Design the ring that holds a cleaning cloth on a turning wheel of a window robot. Heights are above the glass, radii from the wheel's axis.

- Wheel: round wall of radius 52 mm, from 5 to 13.6 mm high. Above it a flange to radius 55, from 13.6 to 15.4. Six slots at 60° cut the flange down to radius 52; each is 8.2 mm wide, flared to 10 at the underside.
- The body's floor is at 18 mm.
- Cloth: 4 mm thick. Its inside is 137 mm across, from 4 to 11 mm high. An elastic hem closes to 112 mm at about 11 mm.
- The ring presses the cloth on the glass at radius 65 and keeps a vacuum of 2,800 Pa inside.
- Loads: 2.4 N m, and 10 N pulling ring from wheel.
- Changed by hand, without looking. Wet, with cleaning fluid.
- 100,000 a year.

The ring is snapped on and off for years in cleaning fluid, which suits PP. It is moulded, parted at the bead's widest line.

A half-round bead, 7 mm high and 137 mm across, fills the cloth's edge. Its lowest line lies at radius 65 and presses the cloth on the glass. The elastic draws in behind it. A 1.5 mm web joins the bead to an upright wall round the wheel. That wall is unbroken up to 13.6 mm, where it meets the flange and seals.

Above it stand six hooks, 8 mm wide. They take 2.4 N m / 52.7 mm / 6 = 7.6 N each. Their noses reach 0.6 mm over the wheel's edge, with a 45° ramp beneath, so they hold the 10 N but let go to a firm pull. The hooks are pointed: with the flared slots they find their way from 3° either side.

Under the web, 24 ribs end 0.2 mm above the bead's lowest line. Once the bead sinks into the soft cloth they bite, so that it turns with the ring.

The model, in build123d:

```python
"""Cloth ring."""

import math
from build123d import *

PAD_D = 145
PAD_H = 15
CLOTH_T = 4
WHEEL_R, WHEEL_TOP, WHEEL_PLATE, WHEEL_FLANGE_R = 52, 15.4, 1.8, 55
RING_RIBS = 24
HOOKS = 6
HOOK_W = 8
HOOK_REACH = 0.75
HOOK_POINT = 1.9
SKIRT_Z = CLOTH_T + 1  # wheel and ring stand off the cloth, so that the vacuum reaches out to the ring's bead


def tan(degrees):
    return math.tan(math.radians(degrees))


def post(at, d, z0, z1, draft=1):
    """A round post or core pin, d across at z0, that narrows toward z1 (or widens, with a negative draft)."""
    plane, high = Plane((*at, z0), x_dir=(1, 0, 0), z_dir=(0, 0, math.copysign(1, z1 - z0))), abs(z1 - z0)
    return Solid.make_cone(d / 2, d / 2 - high * tan(draft), high, plane) if draft else Solid.make_cylinder(d / 2, high, plane)


def block(x0, x1, y0, y1, z0, z1, draft=0):
    """A box that has these sides at z0 and leans in toward z1."""
    lean = abs(z1 - z0) * tan(draft)
    rims = [Wire.make_polygon([(x0 + k, y0 + k, z), (x1 - k, y0 + k, z), (x1 - k, y1 - k, z), (x0 + k, y1 - k, z)]) for k, z in ((0, z0), (lean, z1))]
    return Solid.make_loft(rims, ruled=True)


def tapered_bar(half_widths):
    """A bar along +x through the wheel's rim, from (half width, z) corners."""
    with BuildPart() as bar:
        with BuildSketch(Plane.YZ.offset(WHEEL_R - 5)):
            Polygon(*half_widths, *[(-y, z) for y, z in half_widths[::-1]], align=None)
        extrude(amount=10, dir=(1, 0, 0))
    return bar.part


RING_BORE = [(WHEEL_R + 0.35, SKIRT_Z), (WHEEL_R + 0.15, WHEEL_TOP - 0.05)]  # the ring's inner face, foot and top

(r0, z0), (r1, z1), mid = *RING_BORE, PAD_H / 2
rim, bead, seat = PAD_D / 2 - PAD_H / 2, PAD_H / 2 - CLOTH_T, WHEEL_TOP - WHEEL_PLATE
with BuildPart() as hooks:  # all that is cut away between the six hooks
    add(post((0, 0), 2 * WHEEL_FLANGE_R, seat, 20, 0))
    with PolarLocations(0, HOOKS):
        add(tapered_bar([(HOOK_W / 2, seat), (HOOK_W / 2 - 0.05, z1), (HOOK_W / 2 - 0.05 - HOOK_POINT, z1 + 1.95)]), mode=Mode.SUBTRACT)
with BuildPart() as ring:
    with BuildSketch(Plane.XZ):
        with BuildLine():
            Polyline((rim, CLOTH_T), (rim - 0.1, mid), (r0 + 1.35, mid), (r0 + 1.25, z0), (r0, z0), (r1, z1), (r1 - HOOK_REACH, z1 + HOOK_REACH), (r1 - HOOK_REACH, z1 + 0.95),
                     (r1 - 0.1, z1 + 1.95), (r1 + 1, z1 + 1.95), (r1 + 1.15, mid + 1.5), (rim - 0.1, mid + 1.5), (rim, mid + bead))
            ThreePointArc((rim, mid + bead), (rim + bead, mid), (rim, CLOTH_T))
        make_face()
    revolve(axis=Axis.Z)
    with PolarLocations(0, RING_RIBS, 360 / RING_RIBS / 2):
        add(block(r0 + 0.8, rim + 0.6, -0.55, 0.55, mid + 0.5, CLOTH_T + 0.2, 1))  # ribs that bite the cloth
    add(hooks.part, mode=Mode.SUBTRACT)

result = ring.part
```
